Four of these pins join the feet of a robot's scissor lift to its yokes, which makes 4,000 a year. The arm's foot holds a dry flanged bush, 18 mm bore and 12 mm long; beside it, the yoke's lug has a reamed 15 mm hole, 24 mm long. An M5 set screw enters that hole from the side, 13 mm in from the lug's face. The scissor is set in place complete, so the pin must go in from the arm's side afterwards and come out again for service, and it must keep the arm from drifting off. The force on the bush is 3.4 kN at each full lift, and up to 7 kN when the load lies to one side.

This is a stepped, headed pin, turned from C45 bar. The journal is induction-hardened and ground, since it runs dry in the bush; the finish is blackened.

From the arm's side the diameters fall, so it slides in: a 24 mm head that keeps the arm on, a 17.96 mm journal, then a 14.97 mm seat, 20 mm long. The shoulder between journal and seat stops against the lug. The journal is 12.4 mm long and leaves the bush 0.4 mm of end play.

The set screw enters a groove 5.5 mm wide and 13 mm in diameter, so the pin can't creep out and a burr from the screw can't jam it.

The force acts 6.2 mm from the shoulder: 7,000 × 6.2 = 43 Nm. Even if all of that reached the groove, the stress would be about 200 MPa, below the steel's yield. Fatigue under repeated one-sided loads is still to be tested.

CAD program (build123d, mm):

```python
"""Foot pin. Slides through an arm's foot into a yoke, up to its shoulder; a set screw in the groove keeps it there."""

from collections import namedtuple
from functools import cache
from build123d import *

PIN_D = 12
SEAT_D = 14
PIN_HEAD_D = 24
PIN_HEAD_T = 2
FOOT_SEAT_D, FOOT_SEAT_L, FOOT_GROOVE_D, FOOT_GROOVE_W, FOOT_GROOVE_AT = 15, 20, 13, 5.5, 13
RUNNING, SLIDING, PRESSED, LEAD_IN = 0.04, 0.03, 0.03, 0.6
Bush = namedtuple("Bush", "bore seat length flange_d flange")
BUSH, FOOT_BUSH = Bush(PIN_D, SEAT_D, 12, 20, 1), Bush(18, 20, 12, 26, 1)  # ISO 3547
END_PLAY = 0.2
JOURNAL_L = BUSH.length + 2 * END_PLAY


@cache
def turned(*profile):
    """A solid of revolution about z from (radius, z) corners."""
    with BuildPart() as solid:
        with BuildSketch(Plane.XZ):
            Polygon(*profile, align=None)
        revolve(axis=Axis.Z)
    return solid.part


def pin_radii(bush):
    """Of the journal that runs in this bush, and of a seat pressed into a hole of the bush's outside diameter; this pin, whose seat slides, takes only the first."""
    return (bush.bore - RUNNING) / 2, (bush.seat + PRESSED) / 2


FOOT_JOURNAL_R, FOOT_SEAT_R, FOOT_PIN_TOP = pin_radii(FOOT_BUSH)[0], (FOOT_SEAT_D - SLIDING) / 2, JOURNAL_L + PIN_HEAD_T
FOOT_PIN = [
    (FOOT_SEAT_R - LEAD_IN, -FOOT_SEAT_L), (FOOT_SEAT_R, LEAD_IN - FOOT_SEAT_L), (FOOT_SEAT_R, 0), (FOOT_JOURNAL_R - 0.3, 0), (FOOT_JOURNAL_R, 0.8),
    (FOOT_JOURNAL_R, JOURNAL_L), (PIN_HEAD_D / 2, JOURNAL_L), (PIN_HEAD_D / 2, FOOT_PIN_TOP - 1), (PIN_HEAD_D / 2 - 1, FOOT_PIN_TOP),
]


def ring(bore, outside, width):
    return turned((bore / 2, 0), (outside / 2, 0), (outside / 2, width), (bore / 2, width))


with BuildPart() as part:
    add(turned((0, -FOOT_SEAT_L), *FOOT_PIN, (0, FOOT_PIN_TOP)))
    with Locations((0, 0, -FOOT_GROOVE_AT - FOOT_GROOVE_W / 2)):
        add(ring(FOOT_GROOVE_D, FOOT_BUSH.bore, FOOT_GROOVE_W), mode=Mode.SUBTRACT)

result = part.part
```
